On a robot's turning column, a conduit full of cables has to be led round a swinging crank, and this bracket holds it out there. Along one radius from the turning axis, the column's flat deck has M8 threads 295 and 355 mm out and ends 390 mm out, with its edge rounded by 5 mm; the conduit's clamp, with a 26x20 mm foot and an M8 stud 13 mm long, stands on top, 580 mm out. Allow for 100 N up or down at the clamp and for coolant spray, at 1,000 brackets a year.

The clamp hangs 580 − 355 = 225 mm beyond the outer screw. A straight strip of S355, 50 mm wide and 6 mm thick, sees 100 × 225 / 246 mm³ = 91 MPa at that screw's hole and gives about 2.5 mm at most, which a conduit doesn't mind.

It is laser-cut flat, 330 mm long, with 10 mm corners. Two 9 mm holes take the M8 screws into the deck. The clamp's stud needs no nut: its thread is tapped through the full 6 mm, and the stud's end stands free below, beyond the deck. The outline is broken by 0.4 mm on both faces, because fitters reach past it, and the strip is painted.

The part in build123d (millimetres):

```python
"""Harness arm."""

from collections import namedtuple
from types import SimpleNamespace as Sizes
from build123d import *

Cut = namedtuple("Cut", "kind note places size depth inner pitch", defaults=[0, 0])
STOCK = 3  # on the machined faces of castings
LEAD_IN = 0.5
EDGE_BREAK = 0.4
PITCH = {3: 0.5, 4: 0.7, 5: 0.8, 6: 1, 8: 1.25, 10: 1.5, 12: 1.75, 16: 2, 24: 3}
CLEARANCE = {3: 3.4, 4: 4.5, 5: 5.5, 6: 6.6, 8: 9, 10: 11, 12: 13.5, 16: 17.5, 24: 26}
CONDUIT = 54.5  # corrugated tube, nominal size 48
CLAMP = Sizes(bore=CONDUIT + 0.4, outside=64, width=20, height=41, m=8, stud=13)
HARNESS_ARM = Sizes(angle=112, root=275, clamp=580, width=50, thick=6, screws=(295, 355))


def up(z, x=0, y=0):
    return Pos(x, y, z)


def spin(angle):
    return Rot(0, 0, angle)


def spots(at, points):
    return [at * Pos(*point) for point in points]


def point(at, *xyz):
    return (at * Pos(*xyz)).position


def way(at, *xyz):
    return point(at, *(xyz or (0, 0, 1))) - at.position


HERE = Location()
CUT = Mode.SUBTRACT
STANDING = (Align.CENTER, Align.CENTER, Align.MIN)


def disc(d, z0, z1, at=HERE, mode=Mode.ADD):
    """A round boss or hole from z0 to z1, at one place or at several."""
    with Locations(*[place * up(min(z0, z1)) for place in (at if isinstance(at, list) else [at])]):
        Cylinder(d / 2, abs(z1 - z0), align=STANDING, mode=mode)


def outline(points, radius=0, at=HERE):
    with BuildSketch(Plane(at)) as sketch:
        area = sum(a[0] * b[1] - a[1] * b[0] for a, b in zip(points, [*points[1:], points[0]]))
        Polygon(*(points if area > 0 else points[::-1]), align=None)
        if radius:
            fillet(sketch.vertices(), radius)
    return sketch.sketch


def prism(points, z0, z1, at=HERE, radius=0, mode=Mode.ADD):
    extrude(outline(points, radius, at * up(z0)), z1 - z0, dir=way(at), mode=mode)


def oblong(x0, x1, y0, y1):
    return [(x0, y0), (x1, y0), (x1, y1), (x0, y1)]


def centred(width, height):
    return oblong(-width / 2, width / 2, -height / 2, height / 2)


def spun(points, at=HERE, radius=0, mode=Mode.ADD):
    """Revolves a section of (radius, z) points, with its corners off the axis rounded."""
    with BuildSketch(Plane(at * Plane.XZ.location)) as section:
        add(outline(points))
        if radius:
            fillet([v for v in section.vertices() if v.X > 0], radius)
    revolve(section.sketch, Axis(at.position, way(at)), mode=mode)


def drilled(note, places, d, depth, pointed=False):
    return Cut("drill", note, places, d, depth, 0.3 * d * pointed)


def tapped(note, places, m, depth, pitch=None):
    return Cut("tap", note, places, m, depth, pitch=pitch or PITCH[m])


def pilot_hole(tap):
    return drilled(tap.note, tap.places, round(tap.size - tap.pitch, 1), tap.depth + 2 * tap.pitch, pointed=True)


def cutter(cut):
    """What one feature takes away."""
    with BuildPart() as tool:
        if cut.kind == "face":
            spun(oblong(cut.inner / 2, cut.size / 2, 0, cut.depth + 0.5))
        elif cut.kind == "flat":
            prism(centred(*cut.size), 0, cut.depth + 0.5, radius=10)
        elif cut.kind == "bore":
            r = cut.size / 2
            spun([(0, -cut.depth), (r, -cut.depth), (r, -LEAD_IN), (r + LEAD_IN, 0), (r + LEAD_IN, 0.3), (0, 0.3)])
        elif cut.kind == "back":
            disc(cut.size, -cut.depth - STOCK - 0.5, -cut.depth)
        elif cut.kind == "groove":
            disc(cut.size, -cut.depth, cut.pitch - cut.depth)
        elif cut.kind == "chamfer":
            spun([(cut.size / 2 - LEAD_IN, -2 * LEAD_IN), (cut.size / 2 + LEAD_IN + 0.3, 0.3), (cut.size / 2 - LEAD_IN, 0.3)])
        elif cut.kind == "keyway":
            with BuildSketch():
                SlotOverall(*cut.size)
            extrude(amount=cut.depth, both=True)
        elif cut.kind == "ream":
            add(cutter(drilled(cut.note, cut.places, cut.size, cut.depth, pointed=True)))
        elif cut.kind == "tap":
            disc(cut.size, -cut.depth, 0.3)
            add(cutter(pilot_hole(cut)))
        else:
            spun([(0, -cut.depth - cut.inner), (cut.size / 2, -cut.depth), (cut.size / 2, 0.3), (0, 0.3)])
    return tool.part


def machined(cuts):
    tools = [(cutter(cut), cut.places) for cut in cuts]
    if tools:
        add([place * tool for tool, places in tools for place in places], mode=CUT)


def outline_edges(plate, side):
    """Round a flat piece's top (side 1) or underside (side -1)."""
    return plate.faces().sort_by(Axis.Z)[::side][-1].outer_wire().edges()


ARM_SCREWS = [(x, 0) for x in HARNESS_ARM.screws]
ARM_CLAMP = up(HARNESS_ARM.thick, HARNESS_ARM.clamp) * spin(-50)
HARNESS_ARM_CUTS = [tapped("harness clamp", [ARM_CLAMP], CLAMP.m, HARNESS_ARM.thick + 3)]


def harness_arm_blank():
    """Holds the conduit outside the sweep of the counterbalance's crank."""
    a = HARNESS_ARM
    with BuildPart() as arm:
        prism(oblong(a.root, a.clamp + a.width / 2, -a.width / 2, a.width / 2), 0, a.thick, radius=10)
        disc(CLEARANCE[CLAMP.m], 0, a.thick, spots(HERE, ARM_SCREWS), CUT)
        machined(HARNESS_ARM_CUTS)
    return arm.part


blank = harness_arm_blank()

with BuildPart() as plate:
    add(blank)
    chamfer(outline_edges(plate, 1) + outline_edges(plate, -1), EDGE_BREAK)

result = plate.part
```
